Wanted: the motor shaft for a robot's wrist joint, turning at 3,030 rpm with 0.35 Nm at peak. A slowly turning wire tube, 10 mm across, runs through its whole length and must not touch it.

Positions count from the face that carries the gear's cam, plus toward the rear:

- Cam: 14 mm bore, free down to −2.2, where a seal begins, with four M2 screws on an 18.4 mm circle that enter the shaft by 3.5 mm.
- Front bearing: 17 mm bore, clearance C4, 11.5 to 16.5, to be fixed both ways; a 1 mm circlip for a 16.2 mm groove is to hand.
- Rotor: 16 mm bore, bonded, 23.5 to 37.5.
- Rear bearing: 15 mm bore, clearance C3, 42.5 to 47.5.
- Brake hub: 14 mm bore, 50.5 to 61.3, held by two cone points at 58.55, 60° apart. It carries the motor's encoder ring.

The front bearing goes on from the rear, and so does all that follows it. The shaft runs warm, and its weight counts at the end of the arm. 18,000 a year.

Weight at the arm's end counts against the load, and the torque is tiny, so I take aluminium. 7075-T6 gives the M2 threads a firm hold. All seats are turned in one chucking, because cam, rotor and encoder must share an axis.

The bore is 11.5 mm, about 0.75 mm clear of the wire tube all round. The thinnest wall is at the tail, 1.2 mm, where 0.35 Nm would give 350 × 6.98 / 2,011 = 1.2 MPa.

Diameters fall toward the rear: 17.01 mm for the front bearing, 15.94 for the rotor, 15.01 for the rear bearing and 13.96 for the brake hub. Each piece therefore slides over the seats behind its own. Bearing seats are 0.01 mm tight, the rotor's leaves a gap for adhesive, and the hub slides. Warm aluminium grows more than the bearings' steel and tightens their seats further; their C4 and C3 clearances leave room for that.

At the front, a collar 23 mm across and 7 mm thick takes the cam's screws in blind threads, and a short 14 mm nose centres the cam. Two cross holes of 1.5 mm catch the hub's cone points.

CAD program (build123d, mm):

```python
"""Small motor shaft. The face that carries the cam lies at z = -37.5, and +z points to the rear."""

from math import cos, hypot, radians, sin
from types import SimpleNamespace
from build123d import *

PITCH = {2: 0.4, 3: 0.5, 4: 0.7, 5: 0.8, 6: 1, 8: 1.25}
SLIP = 0.02  # off the radius of a pilot
GLUE = 0.03  # gap of a bonded seat
K5 = 0.005  # onto the radius of a bearing seat
LEAD = 0.4  # lead-in chamfer
GEAR_SEAT = -18  # shoulder under the gear plate
STATOR_FRONT = -17
CAP_WALL = 2.2
BOARD_T, COOLER_T = 1.6, 2
POSTS = (15, 5, 13)  # standoff under the board, spacer under the cooling plate, post under the cap
SHIM_T = 0.5  # under each standoff: ring and chip are measured, and 0 to 1 in steps of 0.05 sets the motor encoder's gap within 0.05
HUB_FLANGE, LINING_T, STAR_T, PRESSURE_T, WAVE_H, RETAINER_T = 3.1, 0.5, 1.5, 0.8, 1.2, 1  # the brake's clutch, from the top
CLUTCH_W = 3
BRAKE_CLEAR = 1
PIN_LENGTH = 9
SOLENOID = SimpleNamespace(d=15, h=16, nose=8, pitch=0.75, plunger=6, rod=2)
RING_T, READER_GAP, MOTOR_READER = 1.6, 0.4, (5, 5, 0.9)
SET_SCREW_ANGLES = (205, 145)
SET_SCREW_SEAT_D = 1.5
SNAP_LAND = 1.8
TUBE_STOP = 2.3
BEARING_FLANGE = 0.8
P_CLIP_W = 6


def module_size(**given):
    """A size of joint, with the levels that follow from its given sizes."""
    s = SimpleNamespace(**given)
    s.front = -s.out + s.band / 2 + 0.3  # the housing's end
    s.gear_back = GEAR_SEAT - s.plate_t
    s.gear_face = s.gear_back - s.gear_length
    s.cam_back = s.gear_face + s.spline_t
    s.seal_r, s.seal_stop = s.gear_r + 1, s.front + 1 + s.seal_t
    s.plate_r = s.gear_r - 0.2
    s.snap_z = GEAR_SEAT - SNAP_LAND - s.snap[1]
    s.front_bearing_z = s.snap_z - s.front_bearing[2]
    s.stator_back = STATOR_FRONT + s.stator_length
    s.bulkhead = s.stator_back + s.winding_gap
    s.deck = s.bulkhead + s.bulkhead_t
    s.rear_stop = s.bulkhead + s.rear_bearing[2] + WAVE_H
    s.lip = s.rear_stop + s.lip_t
    s.post_seat = s.lip - 2.5
    s.post_z = s.post_seat + SHIM_T
    s.board_z = s.post_z + POSTS[0]
    s.board_top = s.board_z + BOARD_T
    s.ring_z = s.board_z - MOTOR_READER[2] - READER_GAP - RING_T
    s.hub_z, s.hub_r = s.lip + 0.5, s.sleeve_d / 2 + CLUTCH_W
    s.star_z = s.ring_z - HUB_FLANGE - LINING_T - STAR_T
    s.pressure_z = s.star_z - LINING_T - PRESSURE_T
    s.retainer_z = s.pressure_z - WAVE_H - RETAINER_T
    s.pin_r, s.rod_r = s.star_r - 0.5, s.star_r + SOLENOID.rod / 2 + 0.7
    s.pin_z = s.star_z - BRAKE_CLEAR - PIN_LENGTH
    s.pin_seat, s.boss_top = s.pin_z - 1, s.star_z - 0.6
    s.cooler_z = s.board_top + POSTS[1]
    s.cooler_top = s.cooler_z + COOLER_T
    s.cap_seat = s.cooler_top + POSTS[2] + CAP_WALL
    s.disc_z = s.cooler_top + BEARING_FLANGE + 0.7
    s.tube_start, s.tube_end = s.gear_face - s.flange_t + TUBE_STOP, s.disc_z + 7.5
    s.tube_r = s.tube_bearing[0] / 2
    s.reader_r = s.output_ring[1] / 2 + 4.9
    s.rear_anchor, s.front_anchor = s.output_ring[1] / 2 + 3.5, s.wire_bend + 2 + P_CLIP_W / 2  # from the axis to the P-clips
    s.gear_thread = s.bolt + 4.5
    s.cam_thread = s.cam_bolt_length - s.cam_web + 0.8
    return s


SMALL = module_size(
    name="Small", rated=14, peak=28, r=38, port_r=37, out=52, band=8, rim=26, blend=8, post_r=30.5, post_angles=(60, 180, 300),
    cap_top=56, cap_dome=3, cap_shoulder=8.5, cap_draft=1.8, cap_lean=0, cap_screw=6, cap_pads=((180, 1, 47), (149, 14, 35)),  # angle, width, top
    # size 14 strain wave gear with its crossed roller bearing
    gear_r=35, spline_r=25, flex_r=17.8, gear_length=23.5, spline_t=7, flex_t=2, plate_t=3, flange_t=7.5, land_r=27.5, seal_t=5,
    bolt=3, gear_bolts=6, gear_bolt_r=32, gear_bolt_start=0, gear_bolt_length=25, flange_bolts=8, flange_bolt_r=22, flange_bolt_length=20,
    # motor and shaft
    stator_r=25, stator_length=20, winding=3, winding_gap=2, rotor_r=14.5, rotor_bore_r=8, front_bearing=(17, 26, 5), rear_bearing=(15, 24, 5), clip=(16.2, 1),
    cam_bore_r=7, collar_r=11.5, cam_bolt=2, cam_bolt_r=9.2, cam_bolt_length=8, cam_web=4.5, nose=2.2, tail_r=7, shaft_bore_r=5.75, tube_bearing=(10, 15, 4), tube_bore_r=4.45,
    bearing_press=0.005, snap=(26.8, 1.2, 1.75),
    # inside of the casting
    sleeve_r=28, bulkhead_t=3, lip_t=1.3, rib_w=6.5, window=(12, 14), lead_way=(19.4, 6.2, 11),
    # brake, encoders and board
    sleeve_d=17, star_r=19, clutch_newtons=40, waves=3, wave_t=0.25, motor_ring=(16, 29), pole_pairs=32, track_r=11.2, output_ring=(17, 24),
    board_r=34.5, board_flat=28, cooler_flat=11.5, pad=(-20, 12, 19, 4),
    # wiring
    riser=32, wires=(1.4, 1, 1.3), wire_bend=6, p_clip=2.5, power_plug="Molex Nano-Fit", motor_plug="JST XH",
    plugs={"port power": (21.5, -10), "motor": (22.5, 0), "port data": (22.5, 10), "tube power": (14, -7.5), "tube data": (15.5, 6), "brake": (15.5, 16.5), "encoder": (15.5, -16.5)})
DOWN = (Align.CENTER, Align.CENTER, Align.MAX)
ALONG_X = Rot(0, 90, 0)
FLIP = Rot(180, 0, 0)


def polar(r, angles):
    return [(r * cos(radians(a)), r * sin(radians(a))) for a in angles]


def spaced(count, start=0):
    return [start + 360 * k / count for k in range(count)]


def circle_of(r, angles, z):
    return [Pos(x, y, z) for x, y in polar(r, angles)]


def chamfered(profile):
    """The corners (r, z) of a half section; a third number breaks that corner."""
    points = []
    for k, (r, z, *broken) in enumerate(profile):
        if not broken:
            points.append((r, z))
            continue
        for other in (profile[k - 1], profile[(k + 1) % len(profile)]):
            share = broken[0] / hypot(other[0] - r, other[1] - z)
            points.append((r + (other[0] - r) * share, z + (other[1] - z) * share))
    return points


def section(profile, rounded=False):
    """A half section as a sketch; its marked corners are chamfered, or rounded."""
    with BuildSketch(Plane.XZ) as half:
        with BuildLine():
            Polyline([p[:2] for p in profile] if rounded else chamfered(profile), close=True)
        make_face()
        for r, z, radius in (p for p in profile if rounded and len(p) == 3):
            fillet(half.vertices().sort_by_distance((r, z, 0))[0], radius)
    return half.sketch


def holes(places, d, depth):
    """Holes that run down from each place."""
    with Locations(*places):
        Cylinder(d / 2, depth, align=DOWN, mode=Mode.SUBTRACT)


def tapped(places, d, depth):
    """Blind threads, drilled two pitches deeper."""
    holes(places, d, depth)
    holes(places, round(d - PITCH[d], 2), depth + 2 * PITCH[d])


def shaft_screw_places(s, r):
    return [Rot(0, 0, a) * Pos(r, 0, s.ring_z - HUB_FLANGE / 2) * ALONG_X for a in SET_SCREW_ANGLES]


def motor_shaft_profile(s):
    nose, collar, end = s.cam_back - s.nose, s.cam_back + 3.5 * s.cam_bolt, s.ring_z + 1
    front, rear, rotor, tail = s.front_bearing[0] / 2 + K5, s.rear_bearing[0] / 2 + K5, s.rotor_bore_r - GLUE, s.tail_r - SLIP
    shoulder, groove, rotor_z = s.front_bearing[0] / 2 + 1.2, s.snap_z + s.clip[1] + 0.1, STATOR_FRONT + s.winding
    return [(s.shaft_bore_r, nose, 0.3), (s.cam_bore_r, nose, LEAD), (s.cam_bore_r, s.cam_back), (s.collar_r, s.cam_back, 0.3),
            (s.collar_r, collar, 0.3), (shoulder, collar), (shoulder, s.front_bearing_z), (front, s.front_bearing_z),
            (front, s.snap_z), (s.clip[0] / 2, s.snap_z), (s.clip[0] / 2, groove), (front, groove), (front, rotor_z, 0.3),
            (rotor, rotor_z), (rotor, s.bulkhead), (rear, s.bulkhead), (rear, s.hub_z), (tail, s.hub_z), (tail, end, LEAD), (s.shaft_bore_r, end, 0.3)]


def cam_bolt_places(s, z):
    return [p * FLIP for p in circle_of(s.cam_bolt_r, spaced(4, 45), z)]


s = SMALL

with BuildPart() as body:
    revolve(section(motor_shaft_profile(s)), Axis.Z)
    tapped(cam_bolt_places(s, s.cam_back), s.cam_bolt, s.cam_thread)
    holes(shaft_screw_places(s, s.tail_r), SET_SCREW_SEAT_D, 4)

result = body.part
```
